The front panel closes a router's control box and carries its mains switch and a speed control board. From the panel's centre, the box's end reaches 65 mm to each side, 37 down and 39 up, and its side walls take an M5 screw at ±58 mm. The bench is 43 mm below. The board is 45 x 60 mm; its four posts have M3 studs 6 mm long, at 7.5 and 46.5 mm to the right and ±27 mm in height. The round 230 V rocker snaps into a 20 mm hole in a 2 mm wall, needs a clear circle of 28 mm behind it, and has a 3 mm rib 9.5 mm above its middle. Users press it with a finger all day. 300 a year.

The panel has to be thin at the switch and thick at the posts. I rout it from 12 mm PVC, which also insulates around the mains. Behind the switch a 28 mm recess, 10 mm deep, leaves the 2 mm skin that its wings snap behind. A 3 mm notch in the hole's edge takes the rib, so that the switch can't twist under a finger.

The switch sits 20 mm left of centre, which keeps its recess 10.5 mm clear of the board. The posts screw into blind M3 threads 7 mm deep, so no metal that touches the board shows in front.

At 146 x 83 mm the panel covers the box's edges all round and still clears the bench by 1.5 mm, so the box stands on its feet. Two 5.5 mm holes take the wall screws. The corners have a 6 mm radius.

The part in CadQuery (millimetres):

```python
"""Box front. The face at z = 0 looks inward; y is the height above the bench, so the panel's centre lies at y = 43."""

import cadquery as cq

SIDES = (-1, 1)
THIN_PLATE = 12
CORNER_R = 6
PITCH = {3: 0.5, 4: 0.7, 5: 0.8, 6: 1, 8: 1.25, 10: 1.5}
CORE = {3: 2.5, 4: 3.3, 5: 4.2, 6: 5, 8: 6.8, 10: 8.5}
CLEAR = {3: 3.4, 4: 4.5, 5: 5.5, 6: 6.6, 8: 9, 10: 10.2}
FASCIA_W, FASCIA_H = 146, 83  # its lower edge clears the bench, so that the box stands on its rubber feet
BOX_FOOT_H = 6
FLOOR_T = 4
WALL_X = 58
WALL_H = 66
FLOOR_Z = BOX_FOOT_H + FLOOR_T
BOX_MID = FLOOR_Z + WALL_H / 2
PANEL_SKIN = 2  # what is left of a wall behind a switch
ROCKER_HOLE_D, ROCKER_RECESS_D = 20, 28  # KCD1
ROCKER_KEY_D, ROCKER_KEY_Y = 3, 9.5  # a notch in the hole's edge, for the rib that keeps the switch from turning
MAINS_X = -20
PWM_X = 27
PWM_HOLES = (39, 54)
POST_STUD = 6


def grid(pitch_x, pitch_y, x=0, y=0):
    return [(x + a * pitch_x / 2, y + b * pitch_y / 2) for a in SIDES for b in SIDES]


PWM_POSTS = grid(*PWM_HOLES, PWM_X, BOX_MID)
MAINS_KEY = (MAINS_X, BOX_MID + ROCKER_KEY_Y)

keyed = True

panel = (
    cq.Workplane("XY")
    .pushPoints([(0, BOX_MID)])
    .rect(FASCIA_W, FASCIA_H)
    .extrude(THIN_PLATE)
    .edges("|Z")
    .fillet(CORNER_R)
    .pushPoints([(s * WALL_X, BOX_MID) for s in SIDES])
    .circle(CLEAR[5] / 2)
    .cutBlind(THIN_PLATE)
    .pushPoints([(MAINS_X, BOX_MID)])
    .circle(ROCKER_HOLE_D / 2)
    .cutBlind(THIN_PLATE)
    .pushPoints([(MAINS_X, BOX_MID)])
    .circle(ROCKER_RECESS_D / 2)
    .cutBlind(THIN_PLATE - PANEL_SKIN)
    .pushPoints(PWM_POSTS)
    .circle(3 / 2)
    .cutBlind(POST_STUD + 1)
    .pushPoints(PWM_POSTS)
    .circle(CORE[3] / 2)
    .cutBlind(POST_STUD + 1 + 3 * PITCH[3])
)
if keyed:
    panel = panel.pushPoints([MAINS_KEY]).circle(ROCKER_KEY_D / 2).cutBlind(THIN_PLATE)

result = panel
```
